Each sprung drive unit of a transfer cart slides up and down on four upright guides, fixed in a plate above it. Design one guide; 480 are needed a year.

Datum: the plate's underside.
- The plate is 35 mm thick, with a 42 mm bore for the guide. A pad on top of it has 50 mm holes, 20 mm deep, over the bores; the guides' ends place the plate in them.
- The unit slides on dry PTFE-lined bushes of 40 mm bore, in a sleeve 118 mm long. With the cart empty, the sleeve's top is 30 mm below the datum. It rises 30 mm and drops 12.
- A washer, held by an M10 screw in the guide's lower end, stops the drop.
- The drive wheel pulls with up to 10.4 kN at the floor, 490 mm below the datum; four guides share it.
- Grinding dust, no grease, long life.

Bending decides the steel. The pull makes 10.4 kN × 0.49 m / 4 = 1.3 kN m at each guide's root, and on a 39.9 mm shank that is about 205 MPa. I turn the pin from 42CrMo4, which has ample strength for it. Dry liners need a hard, smooth partner, so the pin is ground and hard chromed.

The shank is 39.9 mm, for 0.1 mm of play. It reaches 30 + 118 + 12 = 160 mm below the plate, so that the washer meets the sleeve just at full drop.

The seat is 42.06 mm, a press fit in its bore. Being thicker than the shank, it lets the running surface pass through the plate untouched as the pin is pressed in from above. A head 48 mm wide and 4 mm high stops it, carries the hanging unit, and places the plate in the pad's 50 mm hole. The lower end is tapped M10 and chamfered, so it enters the liners without cutting them.

CAD program (build123d, mm):

```python
"""Guide pin."""

from build123d import *

LEAD_IN = 1
PIN_PRESS = 0.06
SPRUNG_T = 30
DRIVE_DROOP = 12
BUMP = 30
SPRING_FITTED = 110
TOP_T = 35
BUSH_FOOT = 8
BUSH_L = BUSH_FOOT + SPRUNG_T + SPRING_FITTED - BUMP
LINER_D = 40
PIN_PLAY = 0.1
PIN_SEAT = 42
PIN_HEAD_D = 48
PIN_HEAD_H = 4
PIN_L = BUMP + BUSH_L + DRIVE_DROOP
PITCH = {3: 0.5, 4: 0.7, 5: 0.8, 6: 1, 8: 1.25, 10: 1.5, 12: 1.75, 16: 2}
TAP_DEPTH = {6: 16, 8: 18, 10: 22}  # blind threads; the drill goes three pitches further
FLIP = Rot(180, 0, 0)


def turned(*corners):
    """The half section of a round piece from (diameter, z) corners; a third number chamfers that corner."""
    spots, points = [Vector(c[0] / 2, c[1]) for c in corners], []
    for k, corner in enumerate(corners):
        near = (spots[k - 1], spots[(k + 1) % len(spots)])
        points += [spots[k] + (n - spots[k]).normalized() * corner[2] for n in near] if len(corner) > 2 else [spots[k]]
    with BuildSketch(Plane.XZ) as section:
        Polygon(*points, align=None)
    return section.sketch


def blind_thread(size):
    """The half section of a tapped blind hole that runs down from z = 0."""
    depth, core = TAP_DEPTH[size], size - PITCH[size]
    floor = depth + 3 * PITCH[size]
    return turned((0, 0), (size, 0), (size, -depth), (core, -depth), (core, -floor), (0, -floor - 0.18 * core))


def make_tapped_hole(size):
    with BuildPart() as hole:
        revolve(blind_thread(size), Axis.Z)
    return hole.part


length = PIN_L
stock = 0

shank, seat, top = LINER_D - PIN_PLAY + 2 * stock, PIN_SEAT + PIN_PRESS + 2 * stock, TOP_T + PIN_HEAD_H
with BuildPart() as pin:
    revolve(turned((0, -length), (shank, -length, 1.5 + stock), (shank, 0), (seat, LEAD_IN), (seat, TOP_T), (PIN_HEAD_D, TOP_T), (PIN_HEAD_D, top, LEAD_IN), (0, top)), Axis.Z)
    with Locations(Pos(0, 0, -length) * FLIP):
        add(make_tapped_hole(10), mode=Mode.SUBTRACT)

result = pin.part
```
